On a coilover damper the upper spring seat is a pair of rings with M42 x 1 threads, and this part carries them on the damper's tube. Heights are from the lower face of a collar on that tube, up positive.

The tube is 37 mm in diameter; the collar is 39 mm and 3 mm high. A steel tab, 7 mm wide and standing out to a radius of 21 mm, runs from 4 to 19 mm and is there to stop rotation. The rings together need thread from −32 to −7 mm over their range, and a few millimetres more above to back off the upper one.

The spring pushes the rings upward with as much as 8.8 kN. Below −75 mm the space belongs to a moving dust sleeve. The part slides on from below, is wet and salty in use, and is needed 60,000 times a year.

The load goes up the thread and into the collar, so the sleeve needs an internal floor facing upward. A 37.2 mm bore opens into a 39.3 mm socket, 15 mm deep, and the floor between them bears on the collar. The contact ring of 108 mm² sees 82 MPa at 8.8 kN.

The sleeve is 58 mm long. Its M42 x 1 thread covers the lower 41 mm and stops 2 mm short of the socket, so it never crosses the socket's thin 1.35 mm wall. That upper part carries no spring load; it only covers the collar and holds the notch.

The notch is 7.6 mm wide, 0.3 mm a side more than the tab, and 11.5 mm deep with a round end that a cutter leaves by itself. The part is turned from S355 pipe, threaded, milled and chromed. A 0.7 mm chamfer at the lower end starts the rings.

CAD program (CadQuery, mm):

```python
"""Preload sleeve. Its lower end is on z = 0; the collar's lower face is at z = 43."""

import cadquery as cq

SLEEVE_D = 42
SLEEVE_BORE = 37.2
SLEEVE_L = 58
SLEEVE_CH = 0.7
SOCKET_D, SOCKET_L = 39.3, 15  # its floor bears on the tube's collar
NOTCH_W = 7.6
NOTCH_L = 11.5
EDGE = 0.4  # broken edges

sleeve = (
    cq.Workplane("XY")
    .circle(SLEEVE_D / 2)
    .extrude(SLEEVE_L)
    .faces("<Z")
    .edges()
    .chamfer(SLEEVE_CH)
    .faces(">Z")
    .edges()
    .chamfer(EDGE)
    .faces(">Z")
    .workplane(origin=(0, 0, SLEEVE_L))
    .cboreHole(SLEEVE_BORE, SOCKET_D, SOCKET_L)
)

notch = (
    cq.Workplane("XZ", origin=(0, 0, SLEEVE_L))
    .slot2D(2 * NOTCH_L, NOTCH_W, 90)
    .extrude(SLEEVE_D)
)
sleeve = sleeve.cut(notch)  # the tab in this notch keeps the sleeve from turning

result = sleeve
```
